Design the hub that carries a soft tyre on a floor robot's drive wheel. z runs along the axle, outboard, from the face of the gearcase beside the wheel.
- Axle: steel, 5.97 mm, with two flats 4.2 mm apart from its end at z = -13.5 to a shoulder at z = -3.5. Its end is tapped M2.5; the screw's head is 5 mm across and 2.1 high.
- Tyre: TPE, 65 mm outside, from z = -17 to -1.5. Its bore is about 53 mm and it has six slots, 3 mm wide and about 1.6 deep. It must neither spin nor creep toward the robot's middle.
- The gearcase has a bush boss, 13.4 mm across, that reaches z = -2.5.
- The floor's opening ends at z = -20.5.
- Load 15.5 N; torque 0.5 N m peak, both ways.
- Grit, hair and damp. The screw's head may not stand out.
- 120,000 a year.

Acetal bears the pressure of the axle's flats, about 22 MPa at the peak, and takes up hardly any water, so the socket keeps its size. Moulding makes rim, spokes and socket together.

The socket's two flats have no draft, so they bear along their length; only its round sides taper. A flared mouth leads the axle in. The axle's end sits on a 2 mm floor, and the screw clamps through it from a 3 mm deep recess, which hides the head.

The rim has a radius of 27 mm, so the tyre is stretched on by about 2%. Six keys fill the tyre's slots and carry the torque, and a 1.5 mm flange at the inboard end stops it from creeping that way.

Inside, a 2.5 mm disc and six 1.5 mm spokes join rim and socket. The open side faces the gearcase, and the socket ends at z = -3.7, so the bush boss can reach into the hub with 1.2 mm to spare.

The part in FreeCAD (millimetres):

```python
"""Wheel hub."""

import math
import FreeCAD as App
import Part
from FreeCAD import Vector

WALL = 2.5
RIB = 1.5
SLIM = 0.6  # degrees on ribs, bosses and cores
CORNER = 1.2  # radius in the inside corners between the walls
WHEEL_W = 17
WHEEL_X = 115
HUB_R = 27
CASE_X = 125
AXLE_D = 5.97
AXLE_FLATS = 4.2
AXLE_STEPS = -13.5, -3.5, 3.2, 11.6, 17  # inner end, wheel shoulder, gear shoulder, journal, outer end

Z = Vector(0, 0, 1)


def lean(height, draft=SLIM):
    return abs(height) * math.tan(math.radians(draft))


def figure(*points):
    """A polygon of (radius, height); a third number at a corner is its radius."""
    corners = [Vector(p[0], 0, p[1]) for p in points]
    bends = []  # each corner's point, or the start, middle and end of its arc
    for i, p in enumerate(points):
        corner = corners[i]
        if len(p) == 2:
            bends.append([corner])
            continue
        r = p[2]
        back = (corners[i - 1] - corner).normalize()
        ahead = (corners[(i + 1) % len(corners)] - corner).normalize()
        half = back.getAngle(ahead) / 2
        inward = (back + ahead).normalize()
        reach = r / math.tan(half)
        bends.append([corner + back * reach, corner + inward * (r / math.sin(half) - r), corner + ahead * reach])
    edges = []
    for i, bend in enumerate(bends):
        edges.append(Part.LineSegment(bends[i - 1][-1], bend[0]).toShape())
        if len(bend) == 3:
            edges.append(Part.Arc(*bend).toShape())
    return Part.Face(Part.Wire(edges))


def raised(w, d, x, root, tip, draft=SLIM):
    """A w by d block centred at x, rising from root to tip and narrowing by the draft on its way."""
    s = lean(tip - root, draft)
    # a wedge narrows along y, so it is made lying down and then stood up
    body = Part.makeWedge(x - w / 2, root, -d / 2, -d / 2 + s, x - w / 2 + s,
                          x + w / 2, tip, d / 2, d / 2 - s, x + w / 2 - s)
    return body.rotated(Vector(0, 0, 0), Vector(1, 0, 0), 90)


def turned(*profile):
    """A profile of (radius, height) revolved about the z axis."""
    return figure(*profile).revolve(Vector(0, 0, 0), Z, 360)


def post(r, root, tip, draft=SLIM):
    """A round boss or cored hole of radius r at its tip."""
    return Part.makeCone(r + lean(tip - root, draft), r, abs(tip - root), Vector(0, 0, root), Vector(0, 0, tip - root))


HUB_IN, HUB_OUT = WHEEL_X - CASE_X - WHEEL_W / 2, WHEEL_X - CASE_X + WHEEL_W / 2
HUB_KEYS = [60 * k for k in range(6)]

inner, shoulder = AXLE_STEPS[:2]

# only its round sides have draft, so that the flats bear along their whole length
flats = AXLE_FLATS + 0.03
socket = post(AXLE_D / 2 + 0.01, shoulder, inner).common(
    Part.makeBox(2 * AXLE_D, flats, shoulder - inner, Vector(-AXLE_D, -flats / 2, inner)))

hub = turned(
    (0, inner - 2), (4.4, inner - 2, CORNER), (4.5, HUB_IN), (HUB_R + 1.5, HUB_IN), (HUB_R + 1.5, HUB_IN + 0.3),
    (HUB_R + 1.4, HUB_IN + RIB), (HUB_R + 0.2, HUB_IN + RIB), (HUB_R, HUB_OUT), (HUB_R - 2.3, HUB_OUT),
    (HUB_R - 2.55, HUB_IN + WALL, CORNER), (6.7, HUB_IN + WALL, CORNER), (6.6, inner), (5, inner, CORNER),
    (4.9, shoulder - 0.2), (0, shoulder - 0.2))
spoke = raised(20.5, RIB, 14.8, HUB_IN + 1, shoulder - 3)  # spokes
key = raised(2.4, 3, HUB_R, HUB_IN + 1, HUB_OUT)  # keys for the tyre
hub = hub.multiFuse([body.rotated(Vector(0, 0, 0), Z, angle) for body in (spoke, key) for angle in HUB_KEYS])
hub = hub.removeSplitter()

hub = hub.cut(socket)
hub = hub.cut(Part.makeCone(AXLE_D / 2 + 0.1, AXLE_D / 2 + 0.5, 2.5, Vector(0, 0, shoulder - 2.5)))
hub = hub.cut(post(1.4, inner - 2, inner))

result = hub.removeSplitter()
Part.show(result)
```
